A gripper has to be mounted on a robot's ISO 9409-1-50-4-M6 tool face, with a 6 mm camera bracket clamped in between. From the bracket's outer face as datum, the tool face lies 6 mm behind, with a 31.5 mm recess 6 deep, four M6 threads on a 50 mm circle and a 6 mm pin on that circle, at 90 degrees, that stands 4 mm proud of the datum; the bracket has a 32 mm hole. In front comes the gripper's 70 mm round flange, with a 19.96 mm pilot 2 high and four holes for M4, 24 mm apart and 52 along the pin's diameter. The load is 5 kg, centred up to 100 mm out, and a cable clip with an M5 hole must hang on at 205 degrees, behind the gripper. Build 50 a year.

The gripper's flange would cover the M6 screws, so this disc is bolted to the robot first and the gripper then bolted to the disc. The M6 heads must lie flush, which calls for countersinks 3.4 mm deep; a thickness of 10 mm takes them, and gives the M4 threads their full length.

A spigot of 31.46 mm passes through the bracket and 4 mm into the robot's recess, so it centres the disc on the robot and holds the bracket with about 0.5 mm of play. A 20 mm bore centres the gripper. The pin's hole is 6.1 mm and sets the angle.

The load bends with 5 x 9.81 x 0.1 = 5 N m, about 100 N on the worst M6. The disc is 70 mm wide, like the gripper's flange, and its rim has room for one M5 thread for the clip.

It is turned from 6061-T6 and drilled on the mill.

CAD program (CadQuery, mm):

```python
"""Adapter."""

import cadquery as cq

SLIP = 0.04
EDGE = 0.5  # lead-in chamfer
DRILL_TIP = 0.18  # length of a 140 degree point, in diameters
PITCH = {2: 0.4, 2.5: 0.45, 3: 0.5, 4: 0.7, 5: 0.8, 6: 1, 8: 1.25, 10: 1, 12: 1, 20: 1.5}
CLEARANCE = {2: 2.4, 2.5: 2.9, 3: 3.4, 4: 4.5, 5: 5.5, 6: 6.6, 8: 9}
SUNK_HEAD = 2.24  # ISO 10642 head, in thread diameters
ISO_9409 = dict(pcd=50, recess=31.5, depth=6, pin=6)  # ISO 9409-1-50-4-M6
BRACKET = dict(t=6)
HEAD_CLIP = dict(angle=205, z=5.5)  # on the adapter's rim, behind the gripper
ADAPTER = dict(d=70, t=10, screw=(12, 26), pilot=20)


def adapter_body():
    """Its spigot passes through the bracket into the recess of ISO 9409-1-50-4-M6."""
    spigot, tip = ISO_9409["recess"] - SLIP, -BRACKET["t"] - ISO_9409["depth"] + 2
    return (
        cq.Workplane("XY")
        .circle(ADAPTER["d"] / 2)
        .extrude(ADAPTER["t"])
        .edges("%CIRCLE")
        .chamfer(EDGE)
        .union(cq.Workplane("XY").circle(spigot / 2).extrude(tip))
        .faces(">Z")
        .workplane(origin=(0, 0, 0))
        .hole(ADAPTER["pilot"])
        .faces("<Z")
        .edges()
        .chamfer(EDGE)
        .faces(">Z")
        .edges(cq.selectors.RadiusNthSelector(0))
        .chamfer(EDGE)
    )


def clip_hole(m=5, thread=8):
    """A blind tapped hole that runs inward from the rim."""
    drill = m - PITCH[m]
    depth = thread + 2 * PITCH[m]
    return (
        cq.Workplane("XZ", origin=(ADAPTER["d"] / 2, 0, HEAD_CLIP["z"]))
        .polyline([
            (0, 0),
            (0, m / 2),
            (-thread, m / 2),
            (-thread, drill / 2),
            (-depth, drill / 2),
            (-depth - DRILL_TIP * drill, 0),
        ])
        .close()
        .revolve(360, (0, 0), (1, 0))
        .rotate((0, 0, 0), (0, 0, 1), HEAD_CLIP["angle"])
    )


screw_x, screw_y = ADAPTER["screw"]

result = (
    adapter_body()
    .faces(">Z")
    .workplane(origin=(0, 0, 0))
    # evenly spaced points, the first half a step from +x
    .polarArray(ISO_9409["pcd"] / 2, 45, 360, 4)
    .cskHole(CLEARANCE[6], SUNK_HEAD * 6, 90)
    .faces(">Z")
    .workplane(origin=(0, 0, 0))
    .rarray(2 * screw_x, 2 * screw_y, 2, 2)
    .hole(4)
    .faces(">Z")
    .workplane(origin=(0, 0, 0))
    .pushPoints([(0, ISO_9409["pcd"] / 2)])
    .hole(ISO_9409["pin"] + 0.1)
    .cut(clip_hole())
)
```
